This cap closes the back of a roll joint in a subsea arm and holds the rotary actuator inside. The actuator turns the forearm with up to 1,150 N·m, and the cap must pass the reaction to the housing.

All on the joint's axis:
- Housing: 110 mm bore; four M8 threads on a 140 mm circle; two 10 mm dowels on a 68 mm radius, standing out 12 mm. One side is cut flat 78 mm from the axis, and nothing may pass that flat.
- Actuator: on a 38 mm radius, two M8 threads and four 10 mm pegs 12 mm long. Two pairs of ports, for its hoses, drain and lead, are centred on the same radius.
- A bundle of hoses passes through the centre, in a 32 mm way.
- Angles, from the line through the two dowels: ports at 0 and 180 degrees; the housing's threads and the pegs at 45, 135, 225 and 315; the actuator's threads at 90 and 270; the flat at 270.

Seawater reaches both sides; the actuator has its own seal. Yearly need: 24.

Torque goes from pegs to cap to dowels, so none of it rests on screws. Each peg carries 1,150 / (4 × 0.038) = 7.6 kN and bears at 63 MPa over its 12 mm. Each dowel carries 1,150 / (2 × 0.068) = 8.5 kN, at 70 MPa. 6061-T6 takes both.

The pegs and dowels need blind holes 13 mm deep, hence a disc 20 mm thick. It is 156 mm across, so its edge just meets the housing's flat. A spigot 109.9 mm in diameter and 4 mm high centres it in the bore.

The cap is turned from bar, since disc, spigot and the 32 mm centre way share one axis; the other holes are drilled in a jig, and the six for pegs and dowels are then reamed. Two 20 mm openings on the 38 mm radius let the actuator's hoses, drain and lead out, a quarter turn from its screws. The outer mouths of these openings and of the centre way are rounded to 2 mm, since the hoses would chafe on sharp edges there as the arm moves. Hard anodising guards the fits against seawater. A coat 0.05 mm thick grows by half of that on each wall and so closes a hole by 0.05 mm: the six are reamed to 10.10 mm, to end at the model's 10.05 mm. Spigot and disc grow by the same 0.05 mm, so they are turned to 109.85 and 155.95 mm.

The model, in CadQuery:

```python
"""Elbow cap."""

import math
import cadquery as cq

CLEAR = {3: 3.4, 4: 4.5, 5: 5.5, 6: 6.6, 8: 9, 10: 11, 12: 13.5, 16: 17.5, 30: 33}
LEAD = 0.8


def polar(r, angle, about=(0, 0)):
    return about[0] + r * math.cos(math.radians(angle)), about[1] + r * math.sin(math.radians(angle))


def ring(r, count, first=0, about=(0, 0)):
    return [polar(r, first + 360 * k / count, about) for k in range(count)]


EASY = {10: 10.05, 16: 16.05}  # holes that dowels and pegs of 10 and 16 mm slide into
ELBOW_ROOM = 110
ELBOW_FLAT = 78
ELBOW_PCD = 140
ELBOW_CAP_T = 20
DOWEL = (10, 24)
CAP_DOWELS = ring(68, 2)
DRIVE_BOLTS = ring(38, 2, 90)
DRIVE_KEYS = ring(38, 4, 45)
SPIGOT = 4
CONDUIT = 32
VANE_PORTS, VANE_PORT = ring(38, 2), 20  # the cap's openings for the actuator's two hoses, and for its drain and lead
HOSE_EDGE = 2  # rounds the outer mouths that hoses pass, against chafing


def turned(profile):
    """Revolves (radius, z) about z."""
    return cq.Workplane("XZ").polyline(profile).close().revolve(360, (0, 0, 0), (0, 1, 0))


def holes(body, points, d, z, depth=None):
    """Drills down from height z, right through if no depth is given."""
    return body.copyWorkplane(cq.Workplane("XY", origin=(0, 0, z))).pushPoints(points).hole(d, depth)


r = ELBOW_ROOM / 2 - 0.05
p = turned([
    (CONDUIT / 2, -ELBOW_CAP_T),
    (ELBOW_FLAT - 1.5, -ELBOW_CAP_T),
    (ELBOW_FLAT, 1.5 - ELBOW_CAP_T),
    (ELBOW_FLAT, 0),
    (r, 0),
    (r, SPIGOT - LEAD),
    (r - LEAD, SPIGOT),
    (CONDUIT / 2, SPIGOT),
])
p = holes(p, [*ring(ELBOW_PCD / 2, 4, 45), *DRIVE_BOLTS], CLEAR[8], SPIGOT)
p = holes(p, VANE_PORTS, VANE_PORT, SPIGOT)
p = holes(p, CAP_DOWELS, EASY[DOWEL[0]], 0, DOWEL[1] / 2 + 1)
p = holes(p, DRIVE_KEYS, EASY[10], SPIGOT, 13)

# on the outer face, between the screws' holes and the rim in size
mouths = p.faces("<Z").edges("%CIRCLE").filter(lambda e: CLEAR[8] < e.radius() < ELBOW_FLAT / 2)
result = mouths.fillet(HOSE_EDGE)
```
